This part holds a vortex mixer's motor and crank bearing and sinks 1.5 mm when a tube is pressed; its datum is the motor's mounting face, on the shaft's axis. The motor hangs below, with an 18 mm pilot and three M3 screws at 16.5 mm radius, and a 21 x 5 mm bearing sits from 1.2 up, taking 100 N down, 2.25 mm off-axis, and 19 N sideways at 20.9; a 21.5 mm radius counterweight spins above 6.6. It slides on two 5 mm posts at 28.5 mm radius, at 30 and 210 degrees (front is 270), in bushes of 7 mm diameter with 1 mm flanges, between stops at -8 and 8.5, lifted by springs of 10.8 mm bore; a switch 29.5 mm in front has its plunger at 6 and its body at 4, on a board at -1.5 that begins 25 mm in front. 10,000 a year.

Bearing, motor and both posts must stay in line, so one zinc die casting carries them all, and its bores are finished in a single set-up.

The plate is 2.5 mm thick. At 100 N up to 54 N lands at one post, and the 12.4 mm wide neck 9 mm from that post sees 54 x 9 / 12.9 = 38 MPa, which is low for zinc. The bearing rests on a 1.2 mm thick ledge round the motor's pilot, in a 21.04 mm seat that leaves room for retaining compound.

The two towers are 13 mm long. With the flanges this makes 15 mm between stops 16.5 mm apart, which leaves the 1.5 mm stroke, and the long span limits rocking. They are 10 mm across at the ends, so the springs fit round the lower halves.

An arm 8 mm wide steps up over the board to the switch. It holds an M2.5 screw that sets the trip point, and at full stroke its underside stays 1.5 mm above the switch body.

CAD program (CadQuery, mm):

```python
"""Carrier. The motor's mounting face lies at z = 19.5 (CARRIER_Z), the shaft's axis on x = y = 0.
Of zinc like the base that the posts stand in, so that towers and posts grow alike when warm."""

from math import asin, cos, pi, radians, sin, tan
import cadquery as cq

HALF = 61.5
HEIGHT = 42
STROKE = 1.5
CARRIER_Z, PLATE_T, PLATE_R, LEDGE, BOSS_D = 19.5, 2.5, 20.5, 1.2, 26
ARM_W = 8
ARM_Y = -22.7
ARM_Z = 26.5
ARM_T = 3
TRIP_D = 2.5
MOTOR_SCREW_R = 16.5
PILOT_D = 18
BEARING_OD = 21
BEARING_W = 5
SUPPORT_Z = CARRIER_Z + LEDGE
SEAT_D = BEARING_OD + 0.04
POST_R = 28.5
POST_Z = 11.5
POST_L = 24
POST_FOOT = 4
POST_TOP = POST_FOOT + POST_L
BUSH_D = 7
FLANGE_D = 10
BUSH_FLANGE = 1
TOWER_Z, TOWER_TOP = POST_Z + STROKE + BUSH_FLANGE, POST_TOP - BUSH_FLANGE
SPRING_OD = 12.2
SWITCH = (0, -29.5)


def around(centre, r, count, start):
    turns = [radians(start + 360 * k / count) for k in range(count)]
    return [(centre[0] + r * cos(a), centre[1] + r * sin(a)) for a in turns]


POSTS = around((0, 0), POST_R, 2, 30)
MOTOR_SCREWS = around((0, 0), MOTOR_SCREW_R, 3, 0)
ARM_UNDER = [(ARM_Y - 1, CARRIER_Z), (ARM_Y - 2.7, CARRIER_Z + 2), (ARM_Y - 2.9, ARM_Z), (SWITCH[1] - ARM_W, ARM_Z)]


def turned(rows):
    """A round body from rows of (r, z)."""
    return cq.Workplane("XZ").polyline(rows).close().revolve()


def peg(d, z0, z1, draft=1):
    """d across at z0, narrowing toward z1."""
    return turned([(0, z0), (d / 2, z0), (d / 2 - abs(z1 - z0) * tan(radians(draft)), z1), (0, z1)])


def plate_outline(fillet=2.5):
    """The round plate with its three round-ended arms, filleted where they meet."""
    post_half = (SPRING_OD + 0.2) / 2
    # direction, reach to the centre of the round end, half width
    arms = [
        (radians(30), POST_R, post_half),
        (radians(210), POST_R, post_half),
        (radians(270), -SWITCH[1], ARM_W / 2),
    ]
    # half the angle that each arm and its fillets take from the plate's rim
    spreads = [asin((half + fillet) / (PLATE_R + fillet)) for _, _, half in arms]

    def rim(a):
        return (PLATE_R * cos(a), PLATE_R * sin(a))

    outline = cq.Workplane("XY", origin=(0, 0, CARRIER_Z)).moveTo(*rim(arms[0][0] - spreads[0]))
    for k, (turn, reach, half) in enumerate(arms):
        spread = spreads[k]

        def at(u, v):
            return (u * cos(turn) - v * sin(turn), u * sin(turn) + v * cos(turn))

        root = (PLATE_R + fillet) * cos(spread)
        middle = radians(135) - spread / 2
        mid_u = root + fillet * cos(middle)
        mid_v = half + fillet - fillet * sin(middle)

        following = (k + 1) % len(arms)
        rim_start = turn + spread
        rim_end = arms[following][0] - spreads[following]
        if rim_end < rim_start:
            rim_end += 2 * pi

        outline = (
            outline
            .threePointArc(at(mid_u, -mid_v), at(root, -half))
            .lineTo(*at(reach, -half))
            .threePointArc(at(reach + half, 0), at(reach, half))
            .lineTo(*at(root, half))
            .threePointArc(at(mid_u, mid_v), rim(rim_start))
            .threePointArc(rim((rim_start + rim_end) / 2), rim(rim_end))
        )
    return outline.close()


def make_carrier_casting():
    top, boss_top = CARRIER_Z + PLATE_T, SUPPORT_Z + BEARING_W - 0.4
    carrier = plate_outline().extrude(ARM_Z + ARM_T - CARRIER_Z, taper=1.5)
    side = (
        cq.Workplane("YZ")
        .polyline([
            (POST_R, CARRIER_Z), (POST_R, top), (ARM_Y, top), (ARM_Y - 0.3, ARM_Z + ARM_T),
            (ARM_UNDER[-1][0], ARM_Z + ARM_T), *ARM_UNDER[::-1],
        ])
        .close()
        .extrude(HALF, both=True)
    )
    boss = (
        turned([
            (0, top - 0.2), (BOSS_D / 2 + 0.6, top - 0.2), (BOSS_D / 2 + 0.6, top),
            (BOSS_D / 2, top), (BOSS_D / 2 - 0.1, boss_top), (0, boss_top),
        ])
        .edges("%CIRCLE")
        .filter(lambda e: e.radius() < BOSS_D / 2 + 0.1)
        .fillet(0.5)
    )
    carrier = carrier.intersect(side).union(boss)
    for x, y in MOTOR_SCREWS:
        carrier = carrier.cut(peg(3.4, CARRIER_Z, top, -3).translate((x, y, 0)))
    for x, y in POSTS:
        for end in (TOWER_Z, TOWER_TOP):
            carrier = carrier.union(peg(FLANGE_D, end, CARRIER_Z, -1.2).translate((x, y, 0)))
    return carrier


seat = cq.Workplane("XY", origin=(0, 0, SUPPORT_Z)).circle(SEAT_D / 2).extrude(BEARING_W)
pilot = cq.Workplane("XY").circle(PILOT_D / 2).extrude(HEIGHT)
bushes = cq.Workplane("XY").pushPoints(POSTS).circle(BUSH_D / 2).extrude(HEIGHT)
trip = cq.Workplane("XY").pushPoints([SWITCH]).circle(TRIP_D / 2).extrude(HEIGHT)

result = make_carrier_casting().cut(pilot).cut(seat).cut(bushes).cut(trip)
```
